A servo's case is closed from below by this cover, which also supports the circuit board. x runs from the middle toward the lead, z up from the outer base.

Requirements:
- Joint at z = 3 with a sleeve of 23 × 12 mm, corners R1. Inside, its side walls are 10 mm apart, and its corner posts reach 2.8 mm in from the outside.
- The sleeve is open for location along its side walls from x = −0.6 to 8.7.
- Board: underside at z = 2.3, 9.5 mm wide, but 7.9 mm from x = 0.3 to 2.7 and 6.5 to 8.5, and at most 6 mm beyond x = ±8.5. Its lead end needs support.
- A foam pad, 3.3 × 4.4 × 1.5 mm, hangs under the board at x = −8.45 and must be squeezed by about 0.4 mm.
- Four 1.2 mm screws enter from below at x = ±10.1, y = ±4.6; heads 2.4 × 0.8 mm, not proud.
- A soft cable relief leaves at +x, 4 mm wide, its underside at z = 0.6; just inside the wall it is 4.9 mm wide up to z = 2, and 6.2 mm above that.
- 40,000 a year, for −10 to 50 °C.

Lips, seats and recesses in a 3 mm high part suit injection moulding, and PA6-GF30 is stiff enough for 1 mm walls under the screws.

Lips on both side walls rise 0.7 mm into the sleeve with 0.15 mm of play. They stand only in its open half. Two seats reach z = 2.3 under the narrow part of the board. A 0.2 mm land on the 1 mm floor squeezes the pad from 1.5 to 1.1 mm.

The head recesses are 0.8 mm deep, so the heads end flush. Each recess reaches 2.7 mm in from the outside and the post 2.8 mm, which would leave a web of only 0.3 mm at the floor's corner. Ledges up to z = 2 widen the posts there by 0.7 mm and bring it to 0.9 mm. They leave 5 mm between them for the relief, whose neck sits in a 4 mm notch.

The part in CadQuery (millimetres):

```python
"""Bottom cover."""

import math
import cadquery as cq

LENGTH, WIDTH, CORNER_R = 23, 12, 1
SLEEVE_Z = 3
WALL, FLOOR_R = 1, 0.3  # the case's wall, and its radius at a floor
SEAM, BASE_R = 0.1, 0.35  # broken edge at each joint of the case, and the round edge of its underside
SCREW_X, SCREW_Y = 10.1, 4.6
SCREW_HEAD_D = 2.4
SCREW_HOLE_D = 1.35
POST, POST_R = 2.8, 1.1  # corner posts round the screws, from the outside
POST_X, POST_Y = LENGTH / 2 - POST, WIDTH / 2 - POST
HEAD_RECESS, HEAD_RECESS_H = 2.7, 0.8
LEDGE, LEDGE_Z = 0.7, 2  # ledges that roof the heads' recesses, clear of the board
LIP_T, LIP_H, LIP_LEAD = 0.7, 0.7, 0.3
SLEEVE_PLAY = 0.15
LIP_END_X = POST_X + 0.2  # the outer lips run into the posts
SLEEVE_LIPS = [(0.6, 2.4), (6.8, LIP_END_X)]  # the bottom cover's, from and to along the side walls
BOARD_Z = 2.3
BOARD_SEAT_X = 7.2
PAD_SIZE = (3.3, 4.4)
PAD_X = -8.45
PAD_LAND_H, PAD_LAND_RIM = 0.2, 0.2
LEAD_Z = 1.65
RELIEF_SIZE = (4.8, 2.1)
RELIEF_NECK_W = 4
RELIEF_Z = LEAD_Z - RELIEF_SIZE[1] / 2
INNER_L, INNER_W = LENGTH - 2 * WALL, WIDTH - 2 * WALL
SCREW_PLACES = [(sx * SCREW_X, sy * SCREW_Y) for sx in (-1, 1) for sy in (-1, 1)]


def level(z):
    return cq.Workplane("XY", origin=(0, 0, z))


def corner_blocks(z, height, size, radius):
    """A rounded block in each corner of the case, reaching in by size from the outside."""
    return (
        level(z)
        .rarray(LENGTH, WIDTH, 2, 2)
        .rect(2 * size, 2 * size)
        .extrude(height)
        .edges("|Z")
        .fillet(radius)
    )


def room(z, height, ledge=0):
    """The inside of the case: a wall all round and a post in each corner."""
    posts = corner_blocks(z, height, POST + ledge, POST_R + ledge)
    return level(z).rect(INNER_L, INNER_W).extrude(height).cut(posts)


def lips(spans, foot_z, joint_z, play):
    """Locating lips along both side walls; past the joint they keep their play from the next layer's posts too."""
    wall, face, tip = INNER_W / 2, INNER_W / 2 - play, joint_z + LIP_H
    back = face - LIP_T
    toe, heel = (back - FLOOR_R, foot_z), (back, foot_z + FLOOR_R)
    bend = FLOOR_R * math.sqrt(0.5)
    part = cq.Workplane("XY")
    for start, end in spans:
        lip = (
            cq.Workplane("YZ", origin=(start, 0, 0))
            .moveTo(*toe)
            .lineTo(wall + 0.2, foot_z)
            .lineTo(wall + 0.2, joint_z)
            .lineTo(face, joint_z)
            .lineTo(face, tip - LIP_LEAD)
            .lineTo(face - LIP_LEAD / 2, tip)
            .lineTo(back, tip)
            .lineTo(*heel)
            .threePointArc((toe[0] + bend, heel[1] - bend), toe)
            .close()
            .extrude(end - start)
        )
        part = part.add(lip).add(lip.mirror("XZ"))
    return part.combine().cut(corner_blocks(joint_z, LIP_H, POST + play, POST_R + play))


cover = (
    level(0)
    .rect(LENGTH, WIDTH)
    .extrude(SLEEVE_Z)
    .edges("|Z")
    .fillet(CORNER_R)
    .faces(">Z")
    .edges()
    .chamfer(SEAM)
    .faces("<Z")
    .edges()
    .fillet(BASE_R)
)
cover = cover.cut(room(WALL, SLEEVE_Z, LEDGE).faces("<Z").edges().fillet(FLOOR_R))
cover = cover.cut(room(LEDGE_Z, SLEEVE_Z))
cover = cover.union(lips(SLEEVE_LIPS, WALL, SLEEVE_Z, SLEEVE_PLAY))

# Two seats carry the board's free end
cover = cover.union(
    level(WALL)
    .pushPoints([(BOARD_SEAT_X, side * (POST_Y + 0.8)) for side in (-1, 1)])
    .box(LIP_END_X - BOARD_SEAT_X + 0.3, 1.4, BOARD_Z - WALL, centered=(False, True, False))
)

# A land squeezes the foam pad
cover = cover.union(
    level(WALL)
    .center(PAD_X - PAD_LAND_RIM, 0)
    .rect(*[size + 4 * PAD_LAND_RIM for size in PAD_SIZE])
    .extrude(PAD_LAND_H)
)

# A recess in each corner takes the screw's head
cover = cover.cut(corner_blocks(0, HEAD_RECESS_H, HEAD_RECESS, SCREW_HEAD_D / 2))
cover = cover.cut(level(0).pushPoints(SCREW_PLACES).circle(SCREW_HOLE_D / 2).extrude(SLEEVE_Z + LIP_H))

# Notch for the neck of the cable relief
cover = cover.cut(
    level(RELIEF_Z)
    .center(INNER_L / 2, 0)
    .box(WALL, RELIEF_NECK_W, SLEEVE_Z, centered=(False, True, False))
)
cover = cover.cut(
    level(WALL)
    .center(INNER_L / 2 - 2 * FLOOR_R, 0)
    .box(2 * FLOOR_R, RELIEF_NECK_W, SLEEVE_Z, centered=(False, True, False))
)

result = cover
```
